This part closes the front of a 60 mm square servomotor, bolts it to the machine and carries the front bearing, which loads it with 330 N across; 30,000 are needed a year. Measured back from the mounting face, the machine wants a pilot 50 h7 standing 3 mm forward and four M5 bolts on a 70 mm circle at the corners; the bearing (35 mm outside, 11 wide) starts at -0.2 with a 1.3 mm wave washer ahead of it, on a 15 mm journal. The motor's frame meets it at 9 mm with a 56 H6 bore, to be sealed by a 54 x 1 O-ring; its outline has corner recesses from 19.5 mm off the middle, four M3 tie screws arrive on a 63 mm circle, 13.5° from the bolts, with tips at 4.5 mm, and potted coil ends inside 51.5 mm diameter reach forward to 9.9 mm, and outside it to 11.9 mm.

Pilot, bearing seat and rear spigot must share one axis, and the rest is a thick plate with holes. At 30,000 a year that suits an A380 die casting, turned only where it locates.

The 35 H6 seat runs from -1.5 to 9 mm, so washer and bearing sit partly inside the pilot and save length. 330 N over 35 x 9.2 mm is only 1 MPa. A 16 mm hole leaves 0.5 mm round the journal.

The ears are 7 mm thick. Behind them a 2 mm step takes the frame's outline, which leaves room for the bolt heads. The spigot is 2.5 mm high, with the O-ring's groove at its root: 54.4 mm in a 56 mm bore squeezes the ring by a fifth. Its 52.1 mm bore clears the potting.

The tie screws get 4.5 mm of M3 thread. Four cored pockets, 6 mm deep, thin the heavy ring round the seat and leave 3.4 mm of wall beside it.

CAD program (CadQuery, mm):

```python
"""Flange."""

import math
import cadquery as cq

SIZE = 60
RECESS = 19.5  # where the corner recesses begin
RECESS_R = 6
EDGE_R = 0.7
FRAME_Z = 9
LEAD_IN = 0.3
TIE_R = 31.5
TIE_ANGLE = 58.5
FLANGE_T = 7
FLANGE_R = 4
FLANGE_DRAFT = 1.5
FLANGE_BREAK = 0.3  # round the mounting face, and on both mouths of the bolt holes
PILOT_D = 50
PILOT_H = 3
BOLT_PCD = 70
BOLT_D = 5.8
SHAFT_HOLE_D = 16
SHAFT_HOLE_CHAMFER = 0.7
TIE_SINK_D = 3.6
FLANGE_POCKET = (23, 4.2, 6, 64)  # radius, width, depth and arc of the cored pockets
CORE_DRAFT = 3
SPIGOT_D = 55.99
SPIGOT_H = 2.5
SPIGOT_BORE = 52.1
GROOVE_D = 54.4
GROOVE_W = 1.4
FRONT_BEARING = (15, 35, 11, 21.4)
WASHER_Z = -1.5
FRONT_SEAT_D = FRONT_BEARING[1]  # H6: the ring floats


def polar(radius, angle):
    return radius * math.cos(math.radians(angle)), radius * math.sin(math.radians(angle))


def circle_of(radius, count, first):
    return [polar(radius, first + 360 * k / count) for k in range(count)]


BOLTS = circle_of(BOLT_PCD / 2, 4, 45)
TIES = circle_of(TIE_R, 4, TIE_ANGLE)


def turned(points):
    """Half a section, as (radius, z), revolved about z."""
    return cq.Workplane("XZ").polyline(points).close().revolve(360, (0, 0, 0), (0, 1, 0))


def body(z, height):
    """The square with four corner recesses, which clear the mounting bolts."""
    plane = cq.Workplane("XY", origin=(0, 0, z))
    return (
        plane.rect(SIZE, 2 * RECESS).extrude(height)
        .union(plane.rect(2 * RECESS, SIZE).extrude(height))
        .edges("|Z")
        .edges(cq.selectors.BoxSelector((-RECESS - 1, -RECESS - 1, z - 1), (RECESS + 1, RECESS + 1, z + height + 1)))
        .fillet(RECESS_R)
        .edges("|Z and (>X or <X or >Y or <Y)")
        .fillet(EDGE_R)
    )


def spigot(z, way):
    """A spigot that stands on the face at z, with its O-ring groove at the root."""
    tip, land = z + way * SPIGOT_H, z + way * GROOVE_W
    return turned([(SPIGOT_BORE / 2, z), (GROOVE_D / 2, z), (GROOVE_D / 2, land), (SPIGOT_D / 2, land), (SPIGOT_D / 2, tip - way * LEAD_IN),
                   (SPIGOT_D / 2 - LEAD_IN, tip), (SPIGOT_BORE / 2 + LEAD_IN, tip), (SPIGOT_BORE / 2, tip - way * LEAD_IN)])


def cored_pocket(z, pocket, middle):
    radius, width, depth, arc = pocket
    inner, outer = radius - width / 2, radius + width / 2
    start, end = middle - arc / 2, middle + arc / 2
    return (
        cq.Workplane("XY", origin=(0, 0, z))
        .moveTo(*polar(inner, start))
        .threePointArc(polar(inner, middle), polar(inner, end))
        .tangentArcPoint(polar(outer, end), relative=False)
        .threePointArc(polar(outer, middle), polar(outer, start))
        .tangentArcPoint(polar(inner, start), relative=False)
        .close()
        .extrude(-depth, taper=CORE_DRAFT)
    )


flange = (
    cq.Workplane("XY", origin=(0, 0, FLANGE_T))
    .placeSketch(cq.Sketch().rect(SIZE, SIZE).vertices().fillet(FLANGE_R))
    .extrude(-FLANGE_T, taper=FLANGE_DRAFT)
    .faces("<Z").edges().chamfer(FLANGE_BREAK)
)
flange = flange.union(body(FLANGE_T, FRAME_Z - FLANGE_T))
flange = flange.union(cq.Workplane("XY").circle(PILOT_D / 2).extrude(-PILOT_H).faces("<Z").edges().chamfer(LEAD_IN))
flange = flange.union(spigot(FRAME_Z, 1))

hole, seat = SHAFT_HOLE_D / 2, FRONT_SEAT_D / 2
flange = flange.cut(
    turned([(0, -PILOT_H), (hole + SHAFT_HOLE_CHAMFER, -PILOT_H), (hole, SHAFT_HOLE_CHAMFER - PILOT_H), (hole, WASHER_Z), (seat, WASHER_Z),
            (seat, FRAME_Z - LEAD_IN), (seat + LEAD_IN, FRAME_Z), (0, FRAME_Z)])
)

for k in range(4):
    flange = flange.cut(cored_pocket(FRAME_Z, FLANGE_POCKET, 45 + 90 * k))

flange = (
    flange
    .cut(cq.Workplane("XY").pushPoints(BOLTS).circle(BOLT_D / 2).extrude(FRAME_Z))
    .cut(cq.Workplane("XY").pushPoints(TIES).circle(3 / 2).extrude(FRAME_Z))  # tapped M3 right through
    .edges("%CIRCLE")
    .filter(lambda edge: math.isclose(edge.radius(), BOLT_D / 2))
    .chamfer(FLANGE_BREAK)
    .cut(cq.Workplane("XY").pushPoints(TIES).eachpoint(cq.Solid.makeCone(TIE_SINK_D / 2, 0, TIE_SINK_D / 2)))
)

result = flange
```
